- Hangs under a drone's hub, carries two battery packs on top and a camera gimbal below.
- Datum: the aircraft's axis; x sideways, y to the rear.
- Four M3 posts from the hub at x ±64.1, y ±37 mm.
- Packs: 0.5 kg each, 255 × 45 × 22 mm, side by side along y. Two 20 mm straps at y ±56 mm hold them.
- Eight rubber isolators with a neck 7 mm in diameter and 3 mm long, at x ±55, y −37, −0.3, 36.3 and 73 mm.
- Four M3 safety posts below, at x ±55, y −18.7 and 54.7 mm.
- Gimbal screws lie below at x ±5, between y −33 and 53 mm; a key should reach them from above.
- A pair of 6.8 mm battery wires is tied down at x 57, y 86 mm.
- In a 4 g landing the packs press with 39 N and the gimbal pulls with 59 N.
- 200 a year, outdoor use.

The isolators' necks are 3 mm long, so the plate is 3 mm thick. Phenolic laminate, routed, is light and cheap, and insulates next to the packs.

It measures 140 × 172 mm, from y −74 to 98 mm. That takes in every fixing, while the packs overhang at both ends. The isolators stand only 9 mm inboard of the line of the posts, so the gimbal's pull stays near the edges and the middle can be opened up.

One window sits there, 72 mm wide and from y −36 to 56 mm, which is 3 mm past each end of the gimbal screws' range. With the packs off, a key passes through to the screws wherever they lie; the rear strap comes out too, as it crosses under the window's last 10 mm. Three windows of 72 × 40 mm with 10 mm ribs between them would be stiffer in the middle, but some positions of the gimbal would put a screw under a rib, where a straight key can't reach it: the ribs would cover 20 of the 86 mm in which the screws can lie. The packs rest on the window's sides and on the 38 and 42 mm left at the ends.

The strap slots are 24 × 3.3 mm, just outside the packs at x ±46.5 mm, so the straps pull straight down. Two 3.3 mm holes beside the battery wires take a cable tie, which keeps the lead's weight off its solder joints.

The model, in CadQuery:

```python
"""Battery plate."""

import math
import cadquery as cq

M3_CLEAR = 3.3
DECK = 3  # thickness of the laminate
HUB_BOLTS = (40, 74)
PACK_W = 45
DECK_POST_ANGLES = (30, 150, 210, 330)
BATTERY_W, BATTERY_FROM, BATTERY_TO = 140, -74, 98
STRAP_Y = (-56, 56)
STRAP_W = 20
DAMPER_Y = 18  # over the centre of mass of gimbal and camera
ISOLATOR_AT = 55
ISOLATOR_NECK = 7
ISOLATOR_XY = [(x * ISOLATOR_AT, DAMPER_Y + y * ISOLATOR_AT / 3) for x in (-1, 1) for y in (-3, -1, 1, 3)]
CATCH_XY = [(x * ISOLATOR_AT, DAMPER_Y + y * ISOLATOR_AT / 3) for x in (-1, 1) for y in (-2, 2)]
TIE_T = 0.9
TRUNK_AT = (57, 86)
TRUNK_TIE = 15
HANG_Y = (-8, 28)


def polar(r, angle):
    return r * math.cos(math.radians(angle)), r * math.sin(math.radians(angle))


POST_XY = [polar(HUB_BOLTS[1], a) for a in DECK_POST_ANGLES]
TRUNK_XY = [(TRUNK_AT[0] + side * (TRUNK_TIE + TIE_T) / 2, TRUNK_AT[1]) for side in (-1, 1)]

middle = (BATTERY_FROM + BATTERY_TO) / 2

# a key reaches the gimbal's screws through this, wherever they lie
window = (
    cq.Workplane("XY")
    .moveTo(0, sum(HANG_Y) / 2)
    .rect(72, 92)
    .extrude(DECK)
    .edges("|Z")
    .fillet(6)
)

plate = (
    cq.Workplane("XY")
    .moveTo(0, middle)
    .rect(BATTERY_W, BATTERY_TO - BATTERY_FROM)
    .extrude(DECK)
    .edges("|Z")
    .fillet(14)
    .cut(window)
)
plate = (
    plate.pushPoints([(side * (PACK_W + 1.5), y) for side in (-1, 1) for y in STRAP_Y])
    .slot2D(STRAP_W + 4, M3_CLEAR, 90)
    .cutThruAll()
)
plate = plate.pushPoints(POST_XY + CATCH_XY + TRUNK_XY).circle(M3_CLEAR / 2).cutThruAll()
plate = plate.pushPoints(ISOLATOR_XY).circle(ISOLATOR_NECK / 2).cutThruAll()

result = plate
```
